- Joins the forearm's roll gearbox to the tilting head of a 165 kg robot. 1,500 a year.
- Datum: where tilt axis (x, right) and roll axis (y, forward) cross.
- Roll gearbox: output face at y −180, 75 mm spigot, twelve M10 screws on a 110 mm circle.
- Tilt gearbox: seats at x 56; spigot 170 × 12 mm, flange 208 mm, twelve M8 screws on 190 mm.
- Head's left leg: roller bearing of 60 mm bore at x −58 to −74; seal on 68 mm at x −48 to −56.
- Drive bearings inside: 75 × 16 from y −152, 68 × 12 from y −72; two of 47 mm from x −38 to −56.
- The head swings 125° each way. It clears a radius of 68 mm left of x 23 and 107 mm right of x 30. Its left leg's inner face passes the neck at x −48. At full bend the rest comes within 49 mm of the roll axis at y −55, 53 mm at y −115 and 65 mm at y −154.
- Peak 2,300 N m about either axis; 15 kN on the left bearing.
- Greased inside.
- A two-pin gauge sets the zero of each axis. It enters 6 mm reamed holes: for roll from the right at x 73, y −171, for tilt from the front at x 48, y 105.

The body is a barrel across the tilt axis with a neck behind it. Both are hollow, because the drive shafts and mitre gears run inside. Ductile iron, sand cast with a core through barrel and neck, gives that shape, and its seats are then machined from three sides.

The neck is waisted to 86 mm, so that the head's foot passes at full bend. Round the 68 mm bearing bore that leaves a 9 mm wall. The tilt drive's peak gives 2,300 N m / 38,000 mm³ = 60 MPa there, which suits ductile iron.

On the right the barrel widens to 210 mm for the tilt gearbox. On the left a short trunnion does two jobs: outside it carries the roller bearing and the seal's track, inside the 47 mm pair. Four M8 threads let screws push the gearbox off its seat. A grease port lies above and one below, each with a sunk plug that the head sweeps over.

The model, in build123d:

```python
"""Wrist body."""

from functools import cache
from math import cos, radians, sin, tan
from typing import NamedTuple
from build123d import *

X, Y, Z, O = Vector(1, 0, 0), Vector(0, 1, 0), Vector(0, 0, 1), Vector(0, 0, 0)
METRIC = {4: (0.7, 4.5, 7, 3), 5: (0.8, 5.5, 8.5, 4), 6: (1, 6.6, 10, 5), 8: (1.25, 9, 13, 6), 10: (1.5, 11, 16, 8),
          12: (1.75, 13.5, 18, 10), 16: (2, 17.5, 24, 14), 20: (2.5, 24, 30, 17), 24: (3, 26, 36, 19)}
BEARINGS = {"6003": (17, 35, 10, 39), "6004": (20, 42, 12, 69), "6007": (35, 62, 14, 155), "6009": (45, 75, 16, 245), "6011": (55, 90, 18, 385),
            "6803": (17, 26, 5, 8), "6909": (45, 68, 12, 130), "7906": (30, 47, 9, 50), "NCF2912": (60, 85, 16, 280)}
CIRCLIPS = {17: (16.2, 1, 21), 20: (19, 1.2, 23.4), 45: (42.5, 1.75, 52), 47: (49.5, 1.75, 41), 55: (58, 2, 49), 85: (87, 2.5, 80.2), 90: (92, 2.5, 85.2)}
SHIM = 1
NIP = 0.02  # twice the play under the roller bearing's inner ring, which slides onto its seat
LEAD = 0.5  # lead-in chamfer
EDGE = 0.4  # chamfer on cut edges that a hand meets
RAMP = 20  # degrees of a lead-in that a seal passes
RING_RAMP = (2.5, RAMP)  # length and angle, in a bore that takes an O-ring: its mouth is 0.8 wider than the ring
FACE_DEPTH = 2.3
FACE_WIDTH = 4
POINT = 140  # drill point


def frame(at, z, x=None):
    """A place with its z along an axis."""
    return Location(Plane(at, x_dir=x or (Y if abs(z.X) > 0.9 else X), z_dir=z))


def spot(place, *point):
    return (place * Pos(*point)).position


def way(place, direction):
    return spot(place, direction) - place.position


def polar(radius, angle):
    return radius * cos(radians(angle)), radius * sin(radians(angle))


def circle_of(place, pcd, angles, z=0):
    return [spot(place, *polar(pcd / 2, a), z) for a in angles]


def evenly(count, first=0):
    return [first + 360 * k / count for k in range(count)]


class Holes(NamedTuple):
    """Drilled from the points against out. tap: length of thread; jig: drilled in a jig; sunk: its mouth lies open, and is countersunk there."""
    at: list
    out: Vector
    d: float
    depth: float
    tap: float = 0
    ream: bool = False
    flat: bool = False
    jig: bool = False
    sunk: bool = False


class Seat(NamedTuple):
    """A round cut with its floor at a point. island: what stays in its middle; fit: finished to H7 or h7, with a lead-in; ramp: length and angle of a seal's lead-in."""
    at: Vector
    out: Vector
    d: float
    height: float
    island: float = 0
    fit: bool = False
    ramp: tuple = ()


class Facing(NamedTuple):
    """A milled face between two corners, with the cutter's radius."""
    low: tuple
    high: tuple
    out: Vector
    radius: float
    height: float = 8


class Groove(NamedTuple):
    """For a circlip in a bore; at: its inner flank."""
    at: Vector
    out: Vector
    bore: float


class Gland(NamedTuple):
    """For an O-ring in a face."""
    at: Vector
    out: Vector
    bore: float


class Rim(NamedTuple):
    """The chamfered outer edge of a round face, or the mouth of a round recess."""
    at: Vector
    out: Vector
    d: float
    mouth: bool = False


class Bolts(NamedTuple):
    """Cap screws of class 12.9. at: where they cross the joint face; out: toward the heads; grip: what they clamp."""
    size: int
    length: int
    grip: float
    at: list
    out: Vector

    def heads(self):
        return [p + self.out * self.grip for p in self.at]

    def clear(self, from_face=False, past=1, **how):
        at, out = (self.at, -self.out) if from_face else (self.heads(), self.out)
        return Holes(at, out, METRIC[self.size][1], self.grip + past, **how)

    def tapped(self, through=0, **how):
        pitch = METRIC[self.size][0]
        thread = max(through, self.length - self.grip) + 2 * pitch
        return Holes(self.at, self.out, self.size, thread + 2 * pitch, thread, **how)

    def seen_from(self, place):
        back = place.inverse()
        return self._replace(at=[spot(back, p) for p in self.at], out=way(back, self.out))


class Reducer(NamedTuple):
    """Diameters; then depths behind the output face: case, flange front and back, end."""
    carrier: float
    core: float
    body: float
    flange: float
    spigot: float
    nose: float
    front: float
    back: float
    length: float
    input: float


SHOULDER_OUT, SHOULDER_UP = 312, 670
LOWER_ARM = 1075
ELBOW_OFFSET = 225
FOREARM = 1280
SHOULDER = Vector(0, SHOULDER_OUT, SHOULDER_UP)
J4 = Reducer(160, 140, 182, 221, 182, 3, 36, 58, 74, 48)
J5 = Reducer(144, 126, 168, 208, 170, 3, 32, 54, 66, 22)
J1_AT = frame(Z * 110, -Z)  # output faces, each in the frame of its joint
J2_AT = frame(X * -129, -X)
J3_AT = frame(X * -171, -X)
J4_AT = frame(Y * -180, Y)
J5_AT = frame(X * 110, X)


def case_bolts(unit, place, size, length, pcd, angles):
    return Bolts(size, length, unit.back - unit.front, circle_of(place, pcd, angles, -unit.back), way(place, Z))


J3_ON_ARM = Pos(0, 0, LOWER_ARM) * J3_AT
J4_ON_FOREARM = Pos(0, FOREARM, 0) * J4_AT
J5_CIRCLE = 190
J5_CASE = case_bolts(J5, J5_AT, 8, 40, J5_CIRCLE, evenly(12, 15))
J4_OUTPUT = Bolts(10, 90, J4.length, circle_of(J4_AT, 110, evenly(12, 15)), -Y)
STOCK = 3  # on machined faces of castings
DRUM_RIM = 259
J2_MOTOR_AT = frame(SHOULDER + X * 33, X, -Y)
GEAR_FRONT = 165
GEAR_LEFT = -138
SHAFT_LINE = Z * ELBOW_OFFSET
FOREARM_END = J4_ON_FOREARM.position.Y - J4.back
COLLAR = 111  # radius at the J4 reducer
BARREL_RIM = 105
BARREL = [(0, -80), (36, -77), (37, -48), (64, -46, 8), (64, 26), (88, 36), (BARREL_RIM, 38, 3), (BARREL_RIM, 62), (0, 62)]
NECK = [(0, -186), (73, -186), (73, -162, 4), (56, -153), (55, -142, 3), (43, -136, 8), (43, -30), (0, -30)]
BARREL_ROOM = [(0, -111), (19, -110), (19, -36), (54, -36, 6), (54, 46), (81, 47), (81, 97), (0, 101)]
NECK_ROOM = [(0, -225), (31, -223), (31, -70), (35, -68), (35, -20), (0, -20)]
BARREL_FACE = -44
TRACK_END = -57
TRUNNION_END = -75
HEAD_SEAL, TRACK_RAMP = (68, 80, 8), (3, 30)
J5_PINION_BEARING = 152
CROSS_START = 15
CROSS_BEARINGS = (23, 32)
CROSS_CLIP = CROSS_BEARINGS[1] + BEARINGS["7906"][2] + SHIM
NIPPLE_SEAT = 20
PLUGS = {"turret": [frame(Vector(-110, 95, 357), Z), frame(J2_MOTOR_AT.position - Z * 108, X)],
         "elbow": [frame(Vector(-24, -108, 0), X), frame(Vector(GEAR_LEFT + 3, 75, 215), -X)],
         "wrist": [frame(s * 61, s) for s in (Z, -Z)],
         "base": [frame(Vector(78, 0, 80), -Z)]}
GLANDS = {"J1": Gland(J1_AT.position, Z, 200), "J2": Gland(J2_AT.position, X, 150), "J3": Gland(J3_ON_ARM.position, X, 144),
          "Forearm": Gland(SHAFT_LINE + Y * GEAR_FRONT, Y, 172), "J4": Gland(J4_AT.position, -Y, 128)}
J3_MARK = Vector(0, *polar(1, 200))
ZERO_MARKS = {"J1": (Y, (0, 340.5, 163), (0, DRUM_RIM, 212)), "J2": (Y, SHOULDER + (-18, 185, 0), (-88, 160.5, 0)),
              "J3": (J3_MARK, J3_MARK * 145.5 + (-134, 0, LOWER_ARM), J3_MARK * 178 - X * 107), "J4": (X, (COLLAR, FOREARM_END - 12, 0), (73, -171, 0)),
              "J5": (Y, (48, BARREL_RIM, 0), (117, 72, 0)), "J6": (-Y, (0, -87.5, -152), (0, -80, -208))}


def zero_mark(joint, link, place=Pos()):
    out, *points = ZERO_MARKS[joint]
    return Holes([spot(place.inverse(), Vector(points[link]))], way(place.inverse(), out), 6, 8, ream=True, flat=True, jig=True)


def outline(corners):
    with BuildSketch() as sketch:
        Polygon(*[c[:2] for c in corners], align=None)
        for c in corners:
            if len(c) > 2:
                fillet(sketch.vertices().sort_by_distance((*c[:2], 0))[0], c[2])
    face = sketch.face()
    return face if face.normal_at().Z > 0 else -face


def oblong(u0, v0, u1, v1, radius):
    return [(u0, v0, radius), (u1, v0, radius), (u1, v1, radius), (u0, v1, radius)]


def spun(profile, at=O, axis=Z):
    with BuildPart() as body:
        revolve(Plane.XZ * outline(profile), Axis.Z)
    return frame(at, axis) * body.part


def sleeve(bore, outside, length, z=0):
    return spun([(bore / 2, z), (outside / 2, z), (outside / 2, z + length), (bore / 2, z + length)])


def drill_size(holes):
    return round(holes.d - METRIC[holes.d][0], 2) if holes.tap else holes.d


def cutters(cut):
    """The room that a machined feature takes."""
    if isinstance(cut, Holes):
        r = drill_size(cut) / 2
        tip = 0 if cut.flat else r / tan(radians((118 if cut.jig else POINT) / 2))
        mouth = [(r, -cut.tap), (cut.d / 2, -cut.tap)] if cut.tap else []
        mouth += [(cut.d / 2, -EDGE), (cut.d / 2 + EDGE + 0.5, 0.5)] if cut.sunk else [(cut.d / 2, 0.5)]
        hole = spun([(0, -cut.depth - tip), (r, -cut.depth), *mouth, (0, 0.5)])
        return [frame(p, cut.out) * hole for p in cut.at]
    if isinstance(cut, Groove):
        d, thick, _ = CIRCLIPS[cut.bore]
        return [frame(cut.at, cut.out) * sleeve(0, d, thick + 0.1)]
    if isinstance(cut, Gland):
        return [frame(cut.at, cut.out) * sleeve(cut.bore, cut.bore + 2 * FACE_WIDTH, FACE_DEPTH + 0.5, -FACE_DEPTH)]
    if isinstance(cut, Rim) and cut.mouth:
        return [spun([(cut.d / 2 + EDGE + 1, 1), (cut.d / 2 - 1, -EDGE - 1), (cut.d / 2 - 1, 1)], cut.at, cut.out)]
    if isinstance(cut, Rim):
        return [spun([(cut.d / 2 - EDGE - 1, 1), (cut.d / 2 + 1, -EDGE - 1), (cut.d / 2 + 1, 1)], cut.at, cut.out)]
    if isinstance(cut, Facing):
        place = frame((Vector(cut.low) + Vector(cut.high)) / 2, cut.out)
        u, v, _ = (abs(c) for c in spot(place.inverse(), cut.high))
        return [place * Solid.extrude(outline(oblong(-u, -v, u, v, cut.radius)), Z * cut.height)]
    r, core, h = cut.d / 2, cut.island / 2, cut.height
    lead, slope = (cut.ramp[0], tan(radians(cut.ramp[1]))) if cut.ramp else (LEAD, 1)
    if cut.fit and core:
        top = [(r, h + 0.5), (core - (lead + 0.5) * slope, h + 0.5), (core, h - lead)]
    elif cut.fit:
        top = [(r, h - lead), (r + (lead + 0.2) * slope, h + 0.2), (0, h + 0.2)]
    else:
        top = [(r, h), (core, h)]
    return [spun([(core, 0), (r, 0), *top], cut.at, cut.out)]


def machine(cuts):
    """Takes the features off the piece that is being built."""
    if cuts:
        add([room for cut in cuts for room in cutters(cut)], mode=Mode.SUBTRACT)


def blend(radius):
    """Fills the inside corner that the last feature made."""
    fillet(edges(Select.NEW), radius)


def pilot_bore(place, d, depth, z=0):
    """Takes a spigot that comes in against the place's z."""
    return Seat(spot(place, 0, 0, z - depth), way(place, Z), d, depth, fit=True)


def reducer_bore(unit, place, depth):
    """Takes a reducer's spigot with its O-ring."""
    return pilot_bore(place, unit.spigot, depth, -unit.back)._replace(ramp=RING_RAMP)


def nipple_seat(place, wall, sunk=6):
    out = way(place, Z)
    return [Holes([place.position + out * sunk], out, NIPPLE_SEAT, sunk, flat=True), Holes([place.position], out, 6, max(wall, 16), 13)]


@cache
def wrist_form():
    with BuildPart() as form:
        add(spun(BARREL, O, X))
        extrude(Plane.XZ * outline([(59.8, 0), (57.5, 110), (70, 110), (70, -110), (57.5, -110)]), 110, both=True, mode=Mode.SUBTRACT)  # draft on the joint faces
        add(spun(NECK, O, Y))
        blend(5)
        extrude(Plane.YZ * outline([(-183.5, 0), (-181.5, 90), (-198, 90), (-198, -90), (-181.5, -90)]), 90, both=True, mode=Mode.SUBTRACT)
    return form.part


@cache
def wrist_cores():
    with BuildPart() as core:
        add(spun(BARREL_ROOM, O, X))
        add(spun(NECK_ROOM, O, Y))
    return [core.part]


def cross_shaft_bore(z, mouth, inner):
    """For a pair of 7906 bearings between a shoulder and a circlip; the mitre gear passes the shoulder."""
    return [Seat(Vector(inner, 0, z), -X, 44, inner - mouth), Seat(Vector(-38, 0, z), -X, 47, -38 - mouth, fit=True), Groove(Vector(-CROSS_START - CROSS_CLIP, 0, z), -X, 47)]


WRIST_HOLES = Holes(circle_of(J5_AT, J5_CIRCLE, (60, 120, 240, 300), STOCK - J5.back), X, 8, 29, 26, jig=True)
WRIST_CUTS = [
    WRIST_HOLES,
    Seat(spot(J5_AT, 0, 0, -J5.back), X, 2 * BARREL_RIM + 6, 5),
    reducer_bore(J5, J5_AT, 13),
    J5_CASE.tapped(through=20),
    Seat(X * TRUNNION_END, -X, 82, 8),
    Seat(X * TRACK_END, -X, 104, TRACK_END - TRUNNION_END, 60 - NIP / 2, fit=True),
    Seat(X * BARREL_FACE, -X, 140, BARREL_FACE - TRACK_END, HEAD_SEAL[0], fit=True, ramp=TRACK_RAMP),
    *cross_shaft_bore(0, TRUNNION_END, -35),
    Seat(J4_AT.position, -Y, 152, 5),
    Seat(Y * -68, -Y, 68, J5_PINION_BEARING - SHIM - 68, fit=True),
    pilot_bore(frame(J4_AT.position, -Y), 75, -J4_AT.position.Y - J5_PINION_BEARING + SHIM),
    Holes(J4_OUTPUT.at, -Y, J4_OUTPUT.size, 21, 18.5),
    GLANDS["J4"],
    Facing((12, -50, BARREL_RIM - 1), (82, 50, BARREL_RIM - 1), Z, 10),
    zero_mark("J4", 1),
    zero_mark("J5", 0),
    *[cut for at in PLUGS["wrist"] for cut in nipple_seat(at, 11, 4)],
]
form = wrist_form()
cores = wrist_cores()
cuts = WRIST_CUTS

with BuildPart() as piece:
    add(form)
    for core in cores:
        add(core, mode=Mode.SUBTRACT)
    machine(cuts)

result = piece.part
```
